This fitting joins a 4 mm carbon rod, which carries a GPS puck, to a block on an aircraft's deck. The block has a bore 8 mm wide and 10.5 mm deep, with a flat 14 mm square top as the datum. A set screw in the block bears on the fitting 5 mm below that top. Rod and fitting lift out together for transport, so the rod must stay fixed when the block's screw is loose. A knock of 5 N may strike the puck 153 mm above the datum. Production is one a year.

Everything here is round about one axis, so I turn it from 6061-T6 bar and drill one cross hole.

Below the shoulder, a spigot of 7.9 mm diameter and 10 mm length slides into the block and stops 0.5 mm short of its floor. Above, the body is 11.5 mm across and 13 mm high. The rod's 4.1 mm socket runs 20 mm deep, down into the spigot, so the rod is held over five diameters while the fitting stays short. Its mouth is countersunk to let the rod in.

The knock bends the spigot with 5 x 153 = 765 N mm. As a tube of 7.9 by 4.1 mm it has a section modulus of 45 mm³, so it sees 17 MPa. An M3 set screw halfway up the body holds the rod, in a wall 3.7 mm thick.

The model, in CadQuery:

```python
"""Mast sleeve."""

import cadquery as cq

MAST_EDGE = 0.5
MAST_SLEEVE_D, MAST_SLEEVE_H, MAST_SOCKET = 11.5, 13, 20
SPIGOT_D = 7.9
SPIGOT_L = 10
SLEEVE_SET_Z = 6.5
MAST_BORE = 4.1
MAST_SLEEVE_PROFILE = (  # diameter and height, from the socket's mouth
    (MAST_SLEEVE_D - 2 * MAST_EDGE, MAST_SLEEVE_H), (MAST_SLEEVE_D, MAST_SLEEVE_H - MAST_EDGE), (MAST_SLEEVE_D, 0))
SPIGOT_PROFILE = ((SPIGOT_D, 0), (SPIGOT_D, MAST_EDGE - SPIGOT_L), (SPIGOT_D - 2 * MAST_EDGE, -SPIGOT_L))
MAST_MOUTH = MAST_BORE + 0.7

sleeve = (  # z = 0 is its shoulder
    cq.Workplane("XZ")
    .polyline([(0, MAST_SLEEVE_H), *[(d / 2, z) for d, z in MAST_SLEEVE_PROFILE + SPIGOT_PROFILE], (0, -SPIGOT_L)])
    .close()
    .revolve(360, (0, 0, 0), (0, 1, 0))
    .faces(">Z").workplane()
    .cskHole(MAST_BORE, MAST_MOUTH, 90, depth=MAST_SOCKET)
)
set_screw = cq.Workplane("YZ", origin=(0, 0, SLEEVE_SET_Z)).circle(1.5).extrude(MAST_SLEEVE_D)  # M3 set screw

result = sleeve.cut(set_screw)
```
